The front half of a low mobile robot needs a removable cover, 400 a year; the tail takes one of the same outer shape with other openings. Lengths run forward from the drive axle, heights from the floor. Keep within 591 mm length, 416 mm each side and 248 mm height, over a chassis rising to 215 mm. The steel lips behind its hem are 811 mm apart outside and take M5 screws at 138 and 300 mm, 89 mm high, through soft pads that stand 4.3 mm proud of the lips. Leave room for wheel hoops of 120 mm radius centred 96 mm high on the axle, and for a 580 x 476 mm lift frame that rises through the top, centred on the axle. A laser scanner at 525 mm needs a clear band from 142 to 169 mm high over 200°. A liner of 3 mm ABS, bonded into the cover, shuts this band off from the inside and joins the skin above it to the skin below. A light strip shows through the nose's top, and a fitting with a 23 x 25 mm spigot sits in its front.

Front and tail share an outer shape, so one vacuum-forming tool serves 800 covers a year; an injection mould of this size would be hard to pay back. The PC-ABS skin is 3 mm thick and is painted after trimming. Its side walls lean 1°, so it comes off the tool.

A router then cuts what makes this the front cover. The scanner's slot is 33 mm high, starts at 380 mm and runs round both corners, which opens about 219°. Below it stays a strip 59 mm high and about 1 m long, held only at its ends until the liner is bonded in. The wheel arches have a 123 mm radius, 3 mm outside the hoops, and the top opening leaves 6 mm round the lift frame.

The hem's screw holes are slots of 12 x 6 mm, since a formed part this long varies in size. The deck falls 4° toward the nose and has a shallow recess with a slit for the light strip. Two 8 mm holes in it take plugs.

The model, in CadQuery:

```python
"""Front cover."""

import math
import cadquery as cq


def sin(a): return math.sin(math.radians(a))


def cos(a): return math.cos(math.radians(a))


def tan(a): return math.tan(math.radians(a))


HALF_W, NOSE_X, SIDE_X, CORNER = 413, 579, 408, (534, 292)
NOSE_R = (CORNER[1] ** 2 + (NOSE_X - CORNER[0]) ** 2) / (2 * (NOSE_X - CORNER[0]))
NOSE_CENTRE = NOSE_X - NOSE_R
SLANT = math.degrees(math.atan2(CORNER[0] - SIDE_X, HALF_W - CORNER[1]))
SLANT_OUT = SIDE_X * cos(SLANT) + HALF_W * sin(SLANT)
HEM_Z, SHOULDER_Z, DECK_Z, WALL, DRAFT, SEAM = 80, 198, 232, 3, 1, 2
FALL, FALL_X = 4, 300  # the deck falls toward each end
KNEE_R, CORNER_R, RIM_R, CROWN_R = 26, 22, 11, 1500
ARCH_R, ARCH_Z = 123, 96
SLOT_X, SLOT_Z, SLOT_H, SLOT_R = 380, 139, 33, 3
RECESS_X, RECESS_SIDE, RECESS_IN, RECESS_DEEP = 415, 58, 32, 1.2
LAMP_IN, LAMP_W, LAMP_ARC, SCOOP, SCOOP_RAMP = 49, 6, 11.5, 1.5, 0.6  # the shoulder is scooped over the lamp's width
FITTING_Z = 106
FITTING_HOLE = (24, 26)
DECK_PLUGS, PLUG_D = [(448, s * 210) for s in (-1, 1)], 8
COVER_SCREWS = (138, 300)
COVER_SCREW_Z = 89
COVER_SLOT = (12, 6)
FRAME = (580, 476, 40)
FRAME_GAP = 6


def inset(points, by):
    """An open line moved to its left."""
    lines = []
    for (x0, y0), (x1, y1) in zip(points, points[1:]):
        length = math.hypot(x1 - x0, y1 - y0)
        nx, ny = (y0 - y1) / length, (x1 - x0) / length
        lines.append((nx, ny, nx * x0 + ny * y0 + by))
    first, last = [(p[0] + n[0] * by, p[1] + n[1] * by) for p, n in ((points[0], lines[0]), (points[-1], lines[-1]))]
    return [first, *(meet(a, b) for a, b in zip(lines, lines[1:])), last]


def meet(one, other):
    (a, b, c), (d, e, f) = one, other
    return (c * e - b * f) / (a * e - b * d), (a * f - c * d) / (a * e - b * d)


def rounded(corners):
    """A sketch from corners (x, y) or (x, y, radius)."""
    points = [c[:2] for c in corners]
    s = cq.Sketch().polygon([*points, points[0]])
    for x, y, r in (c for c in corners if len(c) > 2):
        s = s.reset().vertices(cq.selectors.NearestToPointSelector((x, y, 0))).fillet(r)
    return s.reset()


def flank(out, wall, back, shoulder=True):
    """Section of a cover's wall, with or without the 45 degree shoulder."""
    knee = out - (SHOULDER_Z - HEM_Z) * tan(DRAFT)
    top = [(knee, SHOULDER_Z), (knee - 45, SHOULDER_Z + 45)] if shoulder else [(out - 170 * tan(DRAFT), HEM_Z + 170)]
    line = inset([(out + 40 * tan(DRAFT), HEM_Z - 40), *top], wall)
    return rounded([(back, line[0][1]), line[0], *[(*p, KNEE_R - wall) for p in line[1:-1]], line[-1], (back, line[-1][1])])


def upright(angle, x=0):
    """A standing plane that looks outward at an angle."""
    return cq.Plane((x, 0, 0), (cos(angle), sin(angle), 0), (sin(angle), -cos(angle), 0))


def deck(x, below=0):
    """The plane of the falling deck over a point."""
    return cq.Plane((x, 0, DECK_Z - (x - FALL_X) * tan(FALL) - below / cos(FALL)), (cos(FALL), 0, -sin(FALL)), (sin(FALL), 0, cos(FALL)))


def recess(by):
    """Outline of the deck's recess, moved inward."""
    side = SLANT_OUT - RECESS_SIDE - RECESS_X * cos(SLANT) - by
    half = (side - by * cos(SLANT)) / sin(SLANT)
    return (
        cq.Sketch()
        .push([(NOSE_CENTRE - RECESS_X, 0)])
        .circle(NOSE_R - RECESS_IN - by)
        .reset()
        .polygon([(by, -half), (side / cos(SLANT), 0), (by, half), (by, -half)], mode="i")
        .reset()
        .clean()
        .vertices(">>X[1]")
        .fillet(60 - by)
        .reset()
        .vertices("<X")
        .fillet(12 - by)
        .reset()
    )


def scoop_section(angle, deep):
    """What is taken off the shoulder, so many degrees along the end's arc."""
    knee = NOSE_R - (SHOULDER_Z - HEM_Z) * tan(DRAFT)
    points = [*inset([(knee + 20, SHOULDER_Z - 20), (knee - 40, SHOULDER_Z + 40)], deep), (knee + 20, SHOULDER_Z + 40)]
    plane = upright(angle, NOSE_CENTRE)
    return cq.Wire.makePolygon([plane.toWorldCoords(p) for p in points], close=True)


def hull(wall):
    """The solid under a cover's skin (0), or under its inner face (WALL)."""
    h = cq.Workplane(upright(-85, NOSE_CENTRE)).placeSketch(flank(NOSE_R, wall, 0)).revolve(170, (0, 0, 0), (0, 1, 0))
    for s in (1, -1):
        h = h.intersect(cq.Workplane(upright(s * SLANT)).placeSketch(flank(SLANT_OUT, wall, -900)).extrude(1200, both=True))
        h = h.intersect(cq.Workplane(upright(s * 90)).placeSketch(flank(HALF_W, wall, -900, False)).extrude(1200, both=True))
    end, ridge, middle = inset([(FALL_X + 400, DECK_Z - 400 * tan(FALL)), (FALL_X, DECK_Z), (-40, DECK_Z)], wall)
    crown = rounded([end, (*ridge, CROWN_R - wall), middle, (-60, HEM_Z - 30), (end[0], HEM_Z - 30)])
    h = h.intersect(cq.Workplane("XZ").placeSketch(crown).extrude(500, both=True))
    for x in (CORNER[0], SIDE_X):
        h = h.edges().filter(
            lambda e: all(x - 45 < v.X < x + 5 and v.Y * e.Center().y > 1e4 for v in e.Vertices())
        ).fillet(CORNER_R - wall)
    h = h.faces().filter(lambda f: f.normalAt().z > 0.99).edges("not |Y").fillet(RIM_R - wall)

    depth = RECESS_DEEP + 0.5
    h = h.cut(
        cq.Workplane(deck(RECESS_X, below=wall - 0.5))
        .placeSketch(recess(0), recess(depth * tan(78)).moved(cq.Location((0, 0, -depth))))
        .loft(ruled=True)
    )

    h = h.cut(cq.Workplane(obj=cq.Solid.revolve(
        scoop_section(-LAMP_ARC / 2, wall + SCOOP), [], LAMP_ARC,
        cq.Vector(NOSE_CENTRE, 0, 0), cq.Vector(NOSE_CENTRE, 0, 1),
    )))
    for s in (-1, 1):
        h = h.cut(cq.Workplane(obj=cq.Solid.makeLoft([
            scoop_section(s * LAMP_ARC / 2, wall + SCOOP),
            scoop_section(s * (LAMP_ARC / 2 + SCOOP_RAMP), wall - 0.5),
        ])))
    return h


def cover_shell():
    arch = cq.Workplane("XZ").center(0, ARCH_Z).circle(ARCH_R).extrude(HALF_W + 1, both=True)
    screws = (
        cq.Workplane("XZ")
        .pushPoints([(x, COVER_SCREW_Z) for x in COVER_SCREWS])
        .slot2D(*COVER_SLOT)
        .extrude(HALF_W + 1, both=True)
    )
    # way for the lift frame
    frame = (
        cq.Workplane("XY")
        .rect(FRAME[0] + 2 * FRAME_GAP, FRAME[1] + 2 * FRAME_GAP)
        .extrude(DECK_Z + 1)
        .edges("|Z")
        .fillet(FRAME[2] + FRAME_GAP)
    )
    return (
        hull(0)
        .cut(hull(WALL))
        .intersect(cq.Workplane("XY", origin=(SEAM / 2, 0, HEM_Z)).box(700, 1000, 200, centered=(False, True, False)))
        .cut(arch)
        .cut(screws)
        .cut(frame)
    )


def lamp_slit(width):
    def at(r, a): return r * cos(a), r * sin(a)

    inner, outer, a = NOSE_R - LAMP_IN - width / 2, NOSE_R - LAMP_IN + width / 2, LAMP_ARC / 2
    return (
        cq.Workplane("XY", origin=(NOSE_CENTRE, 0, SHOULDER_Z))
        .moveTo(*at(inner, -a))
        .threePointArc((inner, 0), at(inner, a))
        .tangentArcPoint(at(outer, a), relative=False)
        .threePointArc((outer, 0), at(outer, -a))
        .tangentArcPoint(at(inner, -a), relative=False)
        .close()
        .extrude(40)
    )


slot = (
    cq.Workplane("XZ")
    .center((SLOT_X + NOSE_X + 20) / 2, SLOT_Z + SLOT_H / 2)
    .rect(NOSE_X + 20 - SLOT_X, SLOT_H)
    .extrude(HALF_W + 1, both=True)
    .edges("|Y")
    .fillet(SLOT_R)
)
plugs = cq.Workplane("XY", origin=(0, 0, SHOULDER_Z)).pushPoints(DECK_PLUGS).circle(PLUG_D / 2).extrude(40)
fitting = (
    cq.Workplane("YZ", origin=(NOSE_X - 10, 0, FITTING_Z))
    .rect(*FITTING_HOLE)
    .extrude(20)
    .edges("|X")
    .fillet(4)
)

result = cover_shell().cut(slot).cut(lamp_slit(LAMP_W)).cut(plugs).cut(fitting)
```
